- The output end of a 57 mm stepper motor: it mounts the motor, centres the stator and carries the front bearing.
- Datum: mounting face on the shaft's axis; depths run to the rear.
- Machine side: NEMA 23, pilot 38.1 x 1.6 mm, M5 screws on a 47.14 mm square with their heads on the motor's side.
- Stator: 56.6 mm square, from 11.5 mm, with a 35 mm bore. Its windings stand 3.5 mm toward the cap, no nearer to the axis than 19.2 mm and within 23.6 mm of it across flats.
- The rotor runs 0.1 mm from the stator's bore and begins at 14.5 mm.
- Bearing 10 x 26 x 8 mm, from 3.5 to 11.5 mm; a spring washer in front of it needs 1 mm.
- Four M3 tie screws at (15.5, 25) and its quarter turns, heads 5.6 x 2.4 mm at the front, which must not touch the machine.
- The shaft, 8 mm in front and 10 mm from 1 mm deep, passes through.
- 3,000 a year; 1.3 N m.

The 0.1 mm air gap rules this part. The bearing's seat and a spigot for the stator's bore are machined from the same side. The spigot is 34.98 mm across and 1.5 mm high, so it can be off by only 0.01 mm.

The rest is a shell with a deep room for the windings, and 3,000 a year justify die casting it in A380. The outside has 1° of draft and the inside 3°. The room is an octagon, 25 mm from axis to flat at its mouth, over a 2.5 mm floor. Machined faces carry 0.5 mm of stock.

Four ears, 5 mm thick, take the M5 screws. Behind them the corners are scalloped to make room for the heads.

The tie screws' heads lie in notches 4 mm deep, 1.6 mm below the mounting face. The bearing's seat starts at 2.5 mm and leaves the washer its 1 mm.

The part in CadQuery (millimetres):

```python
"""Front cap. The mounting face is z = 0: NEMA 23, with its pilot and four ears."""

import math
import cadquery as cq

EDGE = 0.3  # broken edges
CLEAR = {2.5: 2.7, 3: 3.4, 5: 5.5}
FRAME, BOLT_SQUARE, PILOT, PILOT_HEIGHT = 57, 47.14, 38.1, 1.6
PILOT_FIT, EAR, EAR_HOLE, EAR_CORNER = 0.04, 5, 5.3, 3
FRONT_CAP = 11.5
STACK_SIZE, SCALLOP, SCALLOP_RADIUS, RIB_RADIUS = 56.6, 18.5, 5, 2
TIE_AT = (15.5, 25)
TIE_NOTCH = 6.6
TIE_SEAT = 4
SHAFT_HOLE = 11
OUTER_DRAFT, INNER_DRAFT, CAST_STOCK = 1, 3, 0.5
CAP_WALL, CAP_ROOM, CAST_RADIUS = 2.5, 25, 1  # the room is an octagon of that apothem
MOTOR_BEARING = (10, 26, 8)  # 6000
FRONT_BEARING_Z = 3.5
WASHER_GAP = 1
FRONT_SEAT = FRONT_BEARING_Z - WASHER_GAP
STATOR_BORE = 35
SPIGOT = 1.5
SPIGOT_FIT = 0.02


def slope(degrees):
    return math.tan(math.radians(degrees))


def turned(profile):
    """A solid of revolution about z from (radius, z) corners."""
    return cq.Workplane("XZ").polyline(profile).close().revolve(360, (0, 0, 0), (0, 1, 0))


def quarters(x, y):
    return [(x, y), (-y, x), (-x, -y), (y, -x)]


MOTOR_BOLTS = quarters(BOLT_SQUARE / 2, BOLT_SQUARE / 2)
TIES = quarters(*TIE_AT)


def motor_outline(size):
    """The square with its four scalloped corners."""
    half, notch = size / 2, SCALLOP + (size - STACK_SIZE) / 2
    corner = [quarters(half, notch), quarters(notch, notch), quarters(notch, half)]
    points = [quarter[k] for k in range(4) for quarter in corner]
    inner = cq.selectors.BoxSelector((-notch - 1, -notch - 1, -1), (notch + 1, notch + 1, 1))
    return (
        cq.Sketch()
        .polygon(points + points[:1])
        .vertices(">X or <X or >Y or <Y")
        .fillet(RIB_RADIUS)
        .reset()
        .vertices(inner)
        .fillet(SCALLOP_RADIUS)
        .reset()
    )


def cap_room(depth, seat):
    """What the die's core takes out of a cap, from the stack's face (z = 0) down: the coils' room and the bearing's."""
    boss, top, cast_seat = STATOR_BORE / 2 + 0.4, SPIGOT + CAST_STOCK, MOTOR_BEARING[1] / 2 - 0.4
    lean = slope(INNER_DRAFT)
    corner_radius = (CAP_ROOM - depth * lean) / math.cos(math.pi / 8)
    floor = cq.Sketch().regularPolygon(corner_radius, 8, 22.5).vertices().fillet(3).reset()
    room = (
        cq.Workplane("XY", origin=(0, 0, -depth))
        .placeSketch(floor)
        .extrude(depth + top, taper=-INNER_DRAFT)
        .cut(turned([(0, -depth), (boss + (depth + top) * lean, -depth), (boss, top), (0, top)]))
        .faces("<Z")
        .edges()
        .fillet(CAST_RADIUS)
    )
    pin = turned([(0, -seat), (cast_seat - (seat + top) * lean, -seat), (cast_seat, top), (0, top)])
    return room.union(pin.faces("<Z").edges().fillet(CAST_RADIUS))


def cap_boss(depth):
    """Metal for the bearing boss, which stands above the stack's face."""
    return cq.Workplane("XY", origin=(0, 0, -depth)).circle(CAP_ROOM - 3).extrude(depth + SPIGOT + CAST_STOCK)


def cap_cuts(seat):
    """What is machined from a cap's inner side: the stack's face, the spigot and the bearing's seat."""
    spigot, r, c = (STATOR_BORE - SPIGOT_FIT) / 2, MOTOR_BEARING[1] / 2, EDGE
    return turned([(0, -seat), (r, -seat), (r, SPIGOT - c), (r + c, SPIGOT), (spigot - c, SPIGOT), (spigot, SPIGOT - c), (spigot, 0),
                   (FRAME, 0), (FRAME, SPIGOT + 1), (0, SPIGOT + 1)])


def cored_hole(z0, z1):
    """The shaft's hole as cast, widening from z0 to z1."""
    r = SHAFT_HOLE / 2 - 0.6
    return turned([(0, z0), (r, z0), (r + abs(z1 - z0) * slope(INNER_DRAFT), z1), (0, z1)])


def front_cap_casting():
    s, pilot = CAST_STOCK, PILOT / 2 + 0.4
    base = cq.Workplane("XY", origin=(0, 0, -s))
    body = base.placeSketch(motor_outline(FRAME)).extrude(FRONT_CAP + 2 * s, taper=OUTER_DRAFT)
    square = cq.Sketch().rect(FRAME, FRAME).vertices().fillet(EAR_CORNER).reset()
    ears = (
        cq.Workplane("XY", origin=(0, 0, -s))
        .placeSketch(square)
        .extrude(EAR + s, taper=OUTER_DRAFT)
    )
    return (
        body.union(ears)
        .union(turned([(0, -s), (0, -PILOT_HEIGHT - s), (pilot, -PILOT_HEIGHT - s), (pilot + PILOT_HEIGHT * slope(INNER_DRAFT), -s)]))
        .union(cap_boss(1).translate((0, 0, FRONT_CAP)))
        .cut(cap_room(FRONT_CAP - CAP_WALL, FRONT_CAP - FRONT_SEAT - s).translate((0, 0, FRONT_CAP)))
        .cut(cored_hole(-PILOT_HEIGHT - s, FRONT_SEAT + 1))
    )


r, h, c = (PILOT - PILOT_FIT) / 2, PILOT_HEIGHT, EDGE
part = (
    front_cap_casting()
    .cut(turned([(0, -h), (0, -h - 1), (FRAME, -h - 1), (FRAME, 0), (r, 0), (r, c - h), (r - c, -h)]))
    .cut(cap_cuts(FRONT_CAP - FRONT_SEAT).translate((0, 0, FRONT_CAP)))
    .copyWorkplane(cq.Workplane("XY", origin=(0, 0, FRONT_CAP + SPIGOT + 1)))
    .pushPoints([(0, 0)])
    .hole(SHAFT_HOLE)
    .pushPoints(MOTOR_BOLTS)
    .hole(EAR_HOLE)
    .pushPoints(TIES)
    .hole(CLEAR[3])
)

# the ties' seats, open to the sides
seats = quarters(TIE_AT[0], TIE_AT[1] + 4)
for points, angle in ((seats[0::2], 90), (seats[1::2], 0)):
    part = part.cut(cq.Workplane("XY").pushPoints(points).slot2D(8 + TIE_NOTCH, TIE_NOTCH, angle).extrude(TIE_SEAT))

result = part
```
